The upright post of a trunk support slides in this part, which holds it at the height a therapist sets, anywhere over 150 mm. The post is a 20 mm square tube of S355 with 1.5 mm walls and 3 mm corners. The part sits on a vertical plate 62 mm high; from the plate's middle, rearward and up, three screw heads of 10 mm stand on the same face at (−27, 23.5), (27, 23.5) and (−20, −23.5), and must stay reachable. A user leaning on the chest support pushes each post forward with 150 N, at most 360 mm above the middle. Adjustment is from behind, with a hand key. Two go into each frame, 400 a year.

A square post needs a square hole, and standard tube has one: 25 × 25 × 2 mm leaves 21 mm inside, so the post slides with 1 mm of play even with its seam and coating. I saw it to 40 mm from S235, which welds to the plate.

The tube's half width of 12.5 mm passes the nearest screw head, whose edge is at 15 mm, with 2.5 mm to spare.

One hole of 10.5 mm, in the middle of the rear wall, takes the collar of an M8 weld nut. Its set screw presses the post against the front wall and removes the play. The post bears on the socket's front upper edge, 20 mm above the screw. About that edge the chest's push gives 150 N × 0.34 m = 51 N m, so the screw must hold 2.6 kN. An M8 set screw tightened to 3 N m gives about 2.9 kN at a friction of 0.14. At 0.2 it gives only 2.1 kN: the full push then tips the post very slightly, until the screw, which can't slide back in its thread, bears the 2.6 kN. It must not be tightened further: under its round 5.5 mm tip the post's wall dents from about 3.5 kN, and 10 N m would give 9.6 kN.

CAD program (FreeCAD, mm):

```python
"""Post socket."""

import FreeCAD as App
import Part
from FreeCAD import Vector

POST_SLEEVE = (25, 25, 2, 3)
NUT_HOLE = 10.5  # takes the collar of a DIN 929 M8 weld nut
POST_SOCKET_L = 40


def rounded_bar(width, height, radius, length):
    bar = Part.makeBox(width, height, length, Vector(-width / 2, -height / 2, -length / 2))
    corners = [e for e in bar.Edges if e.BoundBox.ZLength > length / 2]
    return bar.makeFillet(radius, corners)


def tube_section(width, height, wall, radius, length):
    outer = rounded_bar(width, height, radius, length)
    inner = rounded_bar(width - 2 * wall, height - 2 * wall, radius - wall, length)
    return outer.cut(inner)


tube = POST_SLEEVE
length = POST_SOCKET_L

sleeve = tube_section(*tube, length)
nut_hole = Part.makeCylinder(NUT_HOLE / 2, tube[0], Vector(0, 0, 0), Vector(1, 0, 0))

result = sleeve.cut(nut_hole)
Part.show(result)
```
